- Part of the look of an air purifier: a dark slot on the right side of a display figure's white chest. No air flows.
- Heights are from the chest's lower edge, angles from straight ahead, about the chest's vertical axis.
- The opening runs from 87.5 to 97.2 mm high and from 51° to 76° to the right, with about 0.35 mm more at each end. Its ends point at the axis.
- The chest's skin there is an oval of about 159.5 mm half width and 142 mm half depth, growing slightly with height. The wall is 2.5 mm thick.
- Behind the wall, 10 mm are free.
- It must stay in place under a finger's pressure. Both parts are painted.
- Two a year, indoors.

A dark slot could be painted on the chest, but a clean edge on a curved gloss surface is hard to mask. A separate insert is painted black on its own and glued in.

It is a solid curved bar, 9 mm high and about 68 mm long, resting on the opening's lower edge. That leaves 0.7 mm above it and about 0.35 mm at each end for paint on both pieces.

Its face lies 0.5 mm below the chest's skin, so it reads as a recess and no edge catches a hand. It is 3.5 mm thick and so reaches 1.5 mm behind the wall, which lets the glue cover the wall's remaining 2 mm. The face follows an oval that changes with height, so at two a year it is printed in nylon powder.

The part in build123d (millimetres):

```python
"""Chest vent."""

from functools import cache
from math import degrees
from build123d import *

CHEST_H = 144
CHEST_STEPS = 12
CHEST_WAIST, CHEST_WIDEST = (137, 133), (162, 143)  # half width and half depth of the chest at each place
CHEST_SIDE = [(CHEST_WAIST[0], 0), (145, 28), (152, 56), (158, 84), (CHEST_WIDEST[0], 112), (159, 126), (150, 137), (CHEST_WAIST[0], CHEST_H)]
RING_R = 128
VENT_Z, VENT_H, VENT_ANGLES = 92, 9, (-76, -51)


def span(limits):
    return limits[1] - limits[0]


def oval_loft(rows, ruled=False):
    with BuildPart() as body:
        for z, a, b in rows:
            with BuildSketch(Plane.XY.offset(z)):
                Ellipse(a, b)
        loft(ruled=ruled)
    return body.part


def front_arc(inner_r, thickness, z, height, arc):
    """A band about z, centred on the front."""
    with BuildPart() as band:
        with BuildSketch(Plane.XZ.rotated((0, 0, -90 - arc / 2))):
            with Locations((inner_r, z)):
                Rectangle(thickness, height, align=Align.MIN)
        revolve(axis=Axis.Z, revolution_arc=arc)
    return band.part


@cache
def chest_body(inset):
    """Ovals at even steps along the side line, the skin moved inward by inset."""
    side = Edge.make_spline([Vector(a, z) for a, z in CHEST_SIDE])
    depth_rate = (CHEST_WIDEST[1] - CHEST_WAIST[1]) / (CHEST_WIDEST[0] - CHEST_WAIST[0])
    rows = []
    for k in range(CHEST_STEPS + 1):
        p, t = side @ (k / CHEST_STEPS), side % (k / CHEST_STEPS)
        z = p.Y + inset * (t.X if k else -0.3)
        rows.append((z, p.X - inset * t.Y, CHEST_WAIST[1] + (p.X - CHEST_WAIST[0]) * depth_rate - inset * t.Y))
    return oval_loft(rows)


def vent_wedge(grow):
    """The room that the chest's side vent takes, grown all round."""
    slack = degrees(grow / CHEST_WIDEST[0])
    arc = span(VENT_ANGLES) + 2 * slack
    return front_arc(RING_R, 50, VENT_Z - VENT_H / 2 - grow, VENT_H + 2 * grow, arc).rotate(Axis.Z, sum(VENT_ANGLES) / 2)


with BuildPart() as vent:
    add(vent_wedge(0))
    add(chest_body(0.5), mode=Mode.INTERSECT)
    add(chest_body(4), mode=Mode.SUBTRACT)

result = vent.part
```
